A motor drive board sits 8 mm above the flat end of an aluminium cup, and heat from its power stage has to cross that gap. On the board's underside lies a soft gap pad, 24 x 24 mm and 4 mm thick, conducting 6 W/m K; it needs a squeeze of at least a fifth. From the joint's axis the pad's middle is 43 mm out, and the cup has two M3 threads 38 mm out, 17 mm to either side. The cup's end reaches 57 mm out in two joints of each robot and 47 mm in the third. Board posts and cables leave room from 27 to 64 mm out and 25 mm to either side. One piece must fit all three joints: 300 a year.

Filling the whole gap with pad would cost 0.008 / (6 × 0.000576) = 2.3 K/W. A metal block under a thin pad is much better: 3 mm of pad has 0.87 K/W, and 5 mm of aluminium adds only about 0.06. So the block is 5 mm thick, which squeezes the 4 mm pad by a quarter.

It measures 28 x 46 mm and is centred 44 mm out, so the pad lies wholly on it. The extra width is for the screws: they sit beside the pad, and their countersunk heads stay below its surface. A plain M3 cap head, 3 mm high, would touch the board.

In the third joint the block overhangs the cup's round end by 11 mm at the middle and about 15 mm near its corners. Heat from that strip flows sideways through the aluminium; I accept this for the sake of one common piece.

I use 5052 sheet, laser cut with 4 mm corner radii, then drilled and countersunk. Anodising finishes it.

The model, in build123d:

```python
"""Heat block. Bridges the standoffs' height between the encoder cup and a thin pad."""

from build123d import *

CLEARANCE = {3: 3.4, 4: 4.5, 5: 5.5, 6: 6.6, 8: 9, 10: 11, 12: 13.5, 16: 18}
HEAT_BLOCK, HEAT_BLOCK_AT, HEAT_SCREWS = (28, 46, 5), -44, [(-38, y) for y in (-17, 17)]  # under the large boards' power stage


def lifted(points, z):
    return [(p[0], p[1], z) for p in map(tuple, points)]


HEAT_SINK_D = 7

length, width, t = HEAT_BLOCK
with BuildPart() as block:
    with BuildSketch():
        with Locations((HEAT_BLOCK_AT, 0)):
            RectangleRounded(length, width, 4)
    extrude(amount=t)
    with Locations(*lifted(HEAT_SCREWS, t)):
        CounterSinkHole(CLEARANCE[3] / 2, HEAT_SINK_D / 2, counter_sink_angle=90)

result = block.part
```
